- Holds a small docking camera on the tail of a robot, looking straight back at the charging dock.
- Datum: the camera's axis, 396 mm above the floor, and its mounting face, which leans 2.5 degrees from upright.
- Camera: body 36 × 27 mm and 22 mm deep, bezel 43 × 34 mm, 35 g. It is pushed in from behind the robot and glued.
- Shell: a flat slope leaning 32 degrees forward, which begins 25 mm below the axis. It lies about 14 mm behind the mounting face at the axis, and has a window there, 40 mm wide and 31 mm high as seen from behind, which is about 37 mm along the slope.
- Rain, sun and washing spray.
- 100 a year.

The camera needs an almost upright face on a sloping panel, so this is a wedge: about 2 mm thick at its lower edge and 30 mm at the top. Forming that step into the shell would complicate its mould for one small detail.

At 100 a year a printed block needs no tool. ASA stands the weather and bonds to an ASA shell. The flat front face can lie on the printer's bed.

The face is 82 × 49 mm with 3 mm corners. It starts 21 mm below the camera's axis, just above the place where the slope begins, and ends 28 mm above it. The opening is 37 × 28 mm, half a millimetre larger than the camera's body all round, and the bezel covers its edge. The back is cut to the shell's slope with 0.06 mm of room, so it lies flat for gluing.

CAD program (FreeCAD, mm):

```python
"""Dock block. Holds the docking camera upright on the tail's slope; z = 0 is its face."""

import math
import FreeCAD as App
import Part
from FreeCAD import Vector

FORMED = 0.06
DRAFT = 2.5
TAIL_KNEE_Z = 371
TAIL_LEAN = 32
DOCK_BLOCK_W, DOCK_BLOCK_Z, DOCK_CAMERA_Z = 82, (375, 424), 396
EYE_BODY = (36, 27, 22)


def cos(degrees):
    return math.cos(math.radians(degrees))


def rounded_block(width, low, high, depth, radius):
    """A block below z = 0, centred in x, with its upright edges rounded."""
    box = Part.makeBox(width, high - low, depth, Vector(-width / 2, low, -depth))
    return box.makeFillet(radius, [e for e in box.Edges if e.BoundBox.ZLength > depth / 2])


low, high = [z - DOCK_CAMERA_Z for z in DOCK_BLOCK_Z]
block = rounded_block(DOCK_BLOCK_W, low, high, 50, 3)
eye_w, eye_h = EYE_BODY[0] + 1, EYE_BODY[1] + 1
block = block.cut(rounded_block(eye_w, -eye_h / 2, eye_h / 2, 50, 4))

# The tail's slope starts at the knee, measured down the camera's face
knee_y = (TAIL_KNEE_Z - DOCK_CAMERA_Z) / cos(DRAFT)
tail = Part.makeBox(200, 200, 100, Vector(-100, -100, FORMED - 100))
tail.Placement = App.Placement(
    Vector(0, knee_y, 0), App.Rotation(Vector(1, 0, 0), DRAFT - TAIL_LEAN)
) * tail.Placement
block = block.cut(tail)

result = block
Part.show(result)
```
